- Takes liquid from a tank outlet, strains it and shares it between two pumps that face each other.
- Datum: the crossing of the pumps' line and the outlet's line, at right angles. All four joint faces lie 43 mm from it.
- Opposite the outlet, a clear lid gives access to the strainer.
- Strainer: a cartridge 85.4 mm long on the outlet's line, 36.8 mm across, with end rims of 39.9 mm (outlet) and 41.5 mm (lid).
- Each joint has a flat gasket, 36 x 45.5 mm, and a 48 x 2 mm hand nut.
- The outlet's and pumps' nuts have a right-hand half for the neighbour and a left-hand half for this part. The lid's nut is right-handed.
- Flow: 7 litres a minute to each pump, at suction.
- Pesticides and fertiliser; 2,000 a year.

Four equal joints on two crossing lines make a plain cross, 86 mm each way. I mould it in polypropylene, which the chemicals don't attack, with three side cores for the bores. The 48 mm ends are threaded afterwards, three left-handed and the lid's right-handed.

The strainer's chamber runs right through. It tapers from 41.8 mm at the lid to about 40.2 mm at the outlet, which gives the core its draft and suits the cartridge's two rims: each has about 0.3 mm of play. Liquid enters the cartridge from its end and leaves through the mesh into the branches, which open at 40 mm.

The large chamber has a price. At the lid only 2 mm of wall remains under the thread, and the gasket bears on a ring less than 2 mm wide. At suction pressure I accept that; a leak test of every tank module must confirm it.

CAD program (build123d, mm):

```python
"""Manifold."""

from math import radians, tan
from build123d import *

CROSS = 43
UNION_D = 48
UNION_BORE = 41
ADD = Mode.ADD
CUT = Mode.SUBTRACT
X = Vector(1, 0, 0)
Y = Vector(0, 1, 0)
BOTH = (1, -1)


def slope(angle):
    return tan(radians(angle))


def outline(corners):
    """A polygon; a third number rounds that corner."""
    with BuildSketch(mode=Mode.PRIVATE) as sketch:
        flat = [c[:2] for c in corners]
        turn = sum(a[0] * b[1] - a[1] * b[0] for a, b in zip(flat, flat[1:] + flat[:1]))
        Polygon(*(flat if turn > 0 else flat[::-1]), align=None)
        for x, y, r in (c for c in corners if len(c) == 3):
            fillet(sketch.vertices().sort_by_distance((x, y, 0))[0], r)
    return sketch.face()


def cone(at, along, d, length, draft=0):
    on = Plane(Vector(at), z_dir=Vector(along))
    return Solid.make_cone(d / 2, d / 2 - length * slope(draft), length, on) if draft else Solid.make_cylinder(d / 2, length, on)


def boss(at, along, d, length, draft=0, mode=ADD):
    add(cone(at, along, d, length, draft), mode=mode)


def revolved(profile, at=Pos()):
    return at * Solid.revolve(Plane.XZ * outline(profile), 360, Axis.Z)


def turned(profile, at=Pos(), mode=ADD):
    add(revolved(profile, at), mode=mode)


def manifold_cores():
    """The strainer's chamber, right through, and the two pump branches."""
    return [cone((0, CROSS, 0), -Y, UNION_BORE + 0.8, 2 * CROSS, 0.55)] + [cone((s * CROSS, 0, 0), X * -s, UNION_BORE - 1, CROSS, 1) for s in BOTH]


with BuildPart() as manifold:
    boss((0, -CROSS, 0), Y, UNION_D, 2 * CROSS)
    turned([(0, -CROSS), (UNION_D / 2, -CROSS), (UNION_D / 2, -30), (UNION_D / 2 - 1, -28), (UNION_D / 2 - 1, 28), (UNION_D / 2, 30), (UNION_D / 2, CROSS), (0, CROSS)], Rot(0, 90, 0))
    for core in manifold_cores():
        add(core, mode=CUT)

result = manifold.part
```
